Two of these carry the 6.6 kg lid of a vacuum chamber, and a gas spring pushes each one open. Measure from the pivot, with the lid shut: the lid's seat is 9 mm above it, with screw holes for M5 and M6 at 66 and 91 mm forward; the lid's rear edge is 30 mm forward, and all of the arm below the seat must stay behind it; the spring's eye, 10 mm thick and 16 mm across, turns on an 8 mm pin 21.5 mm forward and 4.6 mm below; the deck is 16 mm below. The pivot is an 8 mm pin in a fixed post 9.5 mm thick, rounded to 8.5 mm radius, whose stop face must meet the arm at 50° open, 11 mm from the pivot. The spring gives up to 670 N, about 14 N·m. Vacuum pulls the shut lid down by up to 2.5 mm. Wet kitchen; 4,000 a year.

Post and spring eye lie in one plane, so a single fork 10.6 mm wide takes both, between cheeks of 7.4 mm. Its roof is 11 mm above the pivot and serves as the stop at 50°.

The pivot hole is a slot, 8.1 mm wide with 2.5 mm of travel, so the lid can sink while the spring otherwise holds the slot's lower end against the pin. The crank's pin hole is a plain 8 mm. At full sink the crank still clears the deck by 0.9 mm.

The bar over the lid is 25.4 x 11.5 mm. Where the fork ends, 14 N·m over about 440 mm³ gives 32 MPa, low for 6061-T6. The arm is milled from flat bar, then tumbled and anodised against the wet. The fork's front end has a 4.8 mm radius to suit the cutter.

The M6 screw passes through near the tapered nose; the M5 ends in a blind thread, so only one hole shows on top.

The model, in FreeCAD:

```python
"""Hinge arm."""

import FreeCAD as App
import Part
from FreeCAD import Vector
from math import acos, atan2, cos, radians, sin

THREADS = {"M3": (3, 0.5, 2.5), "M4": (4, 0.7, 3.3), "M5": (5, 0.8, 4.2), "M6": (6, 1, 5), "M8": (8, 1.25, 6.8),  # major diameter, pitch, tap drill
           "M10x1": (10, 1, 9), "G1/8": (9.73, 0.907, 8.8), "G1/4": (13.16, 1.337, 11.8), "G1/2": (20.955, 1.814, 19)}
HEIGHT = 340
BOTTOM = 15  # the feet's height
TOP = BOTTOM + HEIGHT
DECK_T = 3.04
DECK = TOP + DECK_T
LID_Z = DECK + 5.5
SEAT_H = 19.5
FLOAT = 2.5
PIVOT_X = 241
PIVOT_H = 16
PIVOT = Vector(PIVOT_X, 0, DECK + PIVOT_H)
ARM_W, ARM_T, ARM_R, NOSE_R = 25.4, 11.5, 12, 8
NOSE_X, TAPER_X, ARM_SCREW_X = -91, -77, -66
ARM_SEAT = LID_Z + SEAT_H - PIVOT.z
CRANK, CRANK_ANGLE, CRANK_R, FORK, PIN_D = 22, 12, 8, 10.6, 8
CRANK_PIN = Vector(-CRANK * cos(radians(CRANK_ANGLE)), -CRANK * sin(radians(CRANK_ANGLE)), 0)
POST_R = 8.5
ROOF, FORK_R, PIN_SLOT = POST_R + FLOAT, 4.8, PIN_D + 0.1


def drilled(body, holes):
    """Holes as (at, along, drill size or thread, depth, depth of thread), each ending in the drill's point."""
    for at, along, size, depth, thread in holes:
        major, _, d = THREADS.get(size, (0, 0, size))
        start, way = Vector(*at), Vector(*along)
        tip = start + way * depth
        body = body.cut(Part.makeCylinder(d / 2, depth, start, way))
        body = body.cut(Part.makeCone(d / 2, 0, 0.3 * d, tip, way))
        if thread:
            body = body.cut(Part.makeCylinder(major / 2, thread, start, way))
    return body


def tangent(a, ra, b, rb):
    """Ends of the tangent to two circles that lies to the right of the way from a to b."""
    way = b - a
    angle = atan2(way.y, way.x) - acos((ra - rb) / way.Length)
    normal = Vector(cos(angle), sin(angle), 0)
    return a + normal * ra, b + normal * rb


NOSE = tangent(Vector(NOSE_X, 0, 0), NOSE_R, Vector(TAPER_X, -ARM_W / 2, 0), 0)
ARM_HOLES = [((NOSE_X, 0, ARM_SEAT), (0, 0, 1), 6.6, ARM_T + 1, 0), ((ARM_SCREW_X, 0, ARM_SEAT), (0, 0, 1), "M5", 9, 7.7)]
CHEEK = tangent(CRANK_PIN, CRANK_R, Vector(0, 0, 0), ARM_R)
ARM_FRONT, ARM_TOP = CRANK_PIN.x - CRANK_R, ARM_SEAT + ARM_T

plan_sides = Part.makePolygon([
    Vector(NOSE[0].x, NOSE[0].y, 0),
    Vector(TAPER_X, -ARM_W / 2, 0),
    Vector(2 * ARM_R, -ARM_W / 2, 0),
    Vector(2 * ARM_R, ARM_W / 2, 0),
    Vector(TAPER_X, ARM_W / 2, 0),
    Vector(NOSE[0].x, -NOSE[0].y, 0),
])
plan_nose = Part.Arc(
    Vector(NOSE[0].x, -NOSE[0].y, 0), Vector(NOSE_X - NOSE_R, 0, 0), Vector(NOSE[0].x, NOSE[0].y, 0)
).toShape()
arm_plan = Part.Face(Part.Wire(plan_sides.Edges + [plan_nose])).extrude(Vector(0, 0, 60))
arm_plan.translate(Vector(0, 0, -30))

# the side view is drawn flat, then stood up
DIAGONAL = cos(radians(45))
arm_back = Part.makePolygon([
    Vector(ARM_R - 2, ARM_TOP, 0),
    Vector(NOSE_X - 2 * NOSE_R, ARM_TOP, 0),
    Vector(NOSE_X - 2 * NOSE_R, ARM_SEAT, 0),
    Vector(ARM_FRONT, ARM_SEAT, 0),
    Vector(ARM_FRONT, CRANK_PIN.y, 0),
])
arm_outline = Part.Wire(arm_back.Edges + [
    Part.Arc(
        Vector(ARM_FRONT, CRANK_PIN.y, 0),
        CRANK_PIN + Vector(-DIAGONAL, -DIAGONAL, 0) * CRANK_R,
        CHEEK[0],
    ).toShape(),
    Part.LineSegment(CHEEK[0], CHEEK[1]).toShape(),
    Part.Arc(CHEEK[1], Vector(DIAGONAL, -DIAGONAL, 0) * ARM_R, Vector(ARM_R, 0, 0)).toShape(),
    Part.LineSegment(Vector(ARM_R, 0, 0), Vector(ARM_R, ARM_TOP - 2, 0)).toShape(),
    Part.Arc(
        Vector(ARM_R, ARM_TOP - 2, 0),
        Vector(ARM_R - 2 + 2 * DIAGONAL, ARM_TOP - 2 + 2 * DIAGONAL, 0),
        Vector(ARM_R - 2, ARM_TOP, 0),
    ).toShape(),
])

# the gas spring holds its lower end against the pin
slot_r = PIN_SLOT / 2
slot_outline = Part.Wire([
    Part.LineSegment(Vector(slot_r, 0, 0), Vector(slot_r, FLOAT, 0)).toShape(),
    Part.Arc(Vector(slot_r, FLOAT, 0), Vector(0, FLOAT + slot_r, 0), Vector(-slot_r, FLOAT, 0)).toShape(),
    Part.LineSegment(Vector(-slot_r, FLOAT, 0), Vector(-slot_r, 0, 0)).toShape(),
    Part.Arc(Vector(-slot_r, 0, 0), Vector(0, -slot_r, 0), Vector(slot_r, 0, 0)).toShape(),
])

arm = Part.Face(arm_outline).extrude(Vector(0, 0, 2 * ARM_W))
arm = arm.cut(Part.makeCylinder(PIN_D / 2, 2 * ARM_W, CRANK_PIN))
arm = arm.cut(Part.Face(slot_outline).extrude(Vector(0, 0, 2 * ARM_W)))
arm.translate(Vector(0, 0, -ARM_W))
arm.rotate(Vector(0, 0, 0), Vector(1, 0, 0), 90)
arm = arm.common(arm_plan)

# the fork takes the post and the gas spring's eye
fork_l = 2 * (FORK_R - ARM_FRONT)
fork = Part.makeBox(fork_l, FORK, 40, Vector(-fork_l / 2, -FORK / 2, ROOF - 40))
upright = [e for e in fork.Edges if abs(e.tangentAt(e.FirstParameter).z) > 0.9]
fork = fork.makeFillet(FORK_R, upright)
arm = drilled(arm.cut(fork), ARM_HOLES)

result = arm.removeSplitter()
Part.show(result)
```
